Folding handle for lifting a 28.5 kg power station out of a van. Origin: the middle of the pivot line.

- Two 4 mm steel pins lie on the pivot line, one each side. Each spans a pair of lugs whose facing sides are 62.9 and 85.1 mm from the middle.
- A spring washer, 0.5 mm thick as fitted, goes on the outer side of each arm, so that the handle doesn't rattle.
- The case wall lies behind the pivot. With the handle upright, its surface is 11.1 mm from the pivot line where the handle can rest on it; it should stop there, at 90°.
- A soft cover, 2.5 mm thick, is later moulded over the part that the hand holds. Folded, handle and cover stay within 12.7 mm outside the pivot line.
- Load: 560 N, a jerk of twice the weight, on one handle.
- Room for a gloved hand. Outdoors, −10 to 40 °C. 2,400 a year.

A U of glass-filled nylon does it in one moulding. Its bar lies 48 mm from the pins, which leaves about 46 mm for the fingers between the covered bar and the wall. The arms are 21 mm wide, so the 22.2 mm between the lugs also takes the washer. Their heels run past the pins and meet the wall when the handle stands upright.

The bar is 20 × 20 mm, cored from the wall's side to 3.5 mm walls, since a solid one would sink and cool slowly. With the load spread over a 100 mm hand, the bending moment is 280 N × (74 − 25) mm = 13.7 N·m. Over about 940 mm³ that makes 15 MPa.

The mould parts midway through the thickness, with 1.5° of draft each way. The 4.2 mm pin holes are drilled afterwards in one line, so the mould needs no side cores.

The model, in CadQuery:

```python
"""Carry handle."""

from math import radians, tan
import cadquery as cq

DRAFT = 1.5
ROOT_R = 1
FINE_R = 0.5
HANDLE_BORE = 4.2
HANDLE_OUT, HANDLE_Z, HANDLE_REACH = 8.75, -100, 48
LUG_X = (61, 87)
HANDLE_ARM = 21
HANDLE_T = 20
HANDLE_WALL = 3.5
HANDLE_X = sum(LUG_X) / 2
SOFT_L = 104


def lean(depth, angle=DRAFT):
    """How far a drafted wall falls back over that depth."""
    return abs(depth) * tan(radians(angle))


def outline(points):
    """A sketch through corners (u, v) or (u, v, radius)."""
    corners = [p[:2] for p in points]
    sketch = cq.Sketch().polygon([*corners, corners[0]])
    for u, v, radius in (p for p in points if len(p) > 2):
        sketch = sketch.vertices(cq.selectors.NearestToPointSelector((u, v, 0))).fillet(radius).reset()
    return sketch


def handle_plan():
    """The U of a carry handle, from the pins' line to the bar."""
    outer, inner = HANDLE_X + HANDLE_ARM / 2, HANDLE_X - HANDLE_ARM / 2
    far, near = HANDLE_REACH + HANDLE_T / 2, HANDLE_REACH - HANDLE_T / 2
    heel = HANDLE_OUT + lean(HANDLE_Z + HANDLE_T / 2)
    return [(-outer, heel), (-outer, -far, 18), (outer, -far, 18), (outer, heel), (inner, heel), (inner, -near, 8), (-inner, -near, 8), (-inner, heel)]


def handle_moulding():
    """Pins along X, folded toward -Y, Z out of the wall. Its heels meet the wall when it stands upright."""
    half, heel = HANDLE_T / 2, handle_plan()[0][1]
    handle = (
        cq.Workplane("XY")
        .placeSketch(outline(handle_plan()))
        .extrude(half, taper=DRAFT)
        .faces(">Z")
        .edges()
        .filter(lambda e: e.Center().y < heel - 1)
        .fillet(3)
        .mirror("XY", union=True)
    )

    # the eyes are round on the wall's side
    eyes = (
        cq.Workplane("YZ")
        .moveTo(-1, -half)
        .lineTo(heel - half, -half)
        .tangentArcPoint((heel, 0), relative=False)
        .lineTo(heel, 0.5)
        .lineTo(heel + 1, 0.5)
        .lineTo(heel + 1, -half - 1)
        .lineTo(-1, -half - 1)
        .close()
        .extrude(LUG_X[1], both=True)
    )
    handle = handle.cut(eyes)

    # cored from the wall's side
    depth = HANDLE_T - HANDLE_WALL
    core = (
        cq.Workplane("XY", origin=(0, 0, -half))
        .placeSketch(cq.Sketch().rect(4, HANDLE_T - 2 * HANDLE_WALL).vertices().fillet(1.1))
        .extrude(depth, taper=1)
        .faces(">Z")
        .edges()
        .fillet(FINE_R)
        .val()
    )
    cores = (
        cq.Workplane("XY", origin=(0, -HANDLE_REACH, 0))
        .rarray(5.5, 1, 19, 1)
        .eachpoint(lambda loc: core.moved(loc), True)
    )
    handle = handle.cut(cores)

    outer, inner = (HANDLE_X + s * (HANDLE_ARM / 2 - HANDLE_WALL) for s in (1, -1))
    near, far = (s * (half - HANDLE_WALL) - HANDLE_REACH for s in (1, -1))
    elbow_room = [(inner, heel - HANDLE_WALL, 2), (inner, near, 10.5), (SOFT_L / 2 + 1.2, near, 1.6), (SOFT_L / 2 + 1.2, far, 1.6), (outer, far, 18 - HANDLE_WALL), (outer, heel - HANDLE_WALL, 2)]
    elbows = (
        cq.Workplane("XY", origin=(0, 0, -half))
        .placeSketch(outline(elbow_room))
        .extrude(depth, taper=DRAFT)
        .faces(">Z")
        .edges()
        .fillet(ROOT_R)
        .mirror("YZ", union=True)
    )
    return handle.cut(elbows)


bore = cq.Workplane("YZ", origin=(-LUG_X[1], 0, 0)).circle(HANDLE_BORE / 2).extrude(2 * LUG_X[1])

result = handle_moulding().cut(bore)
```
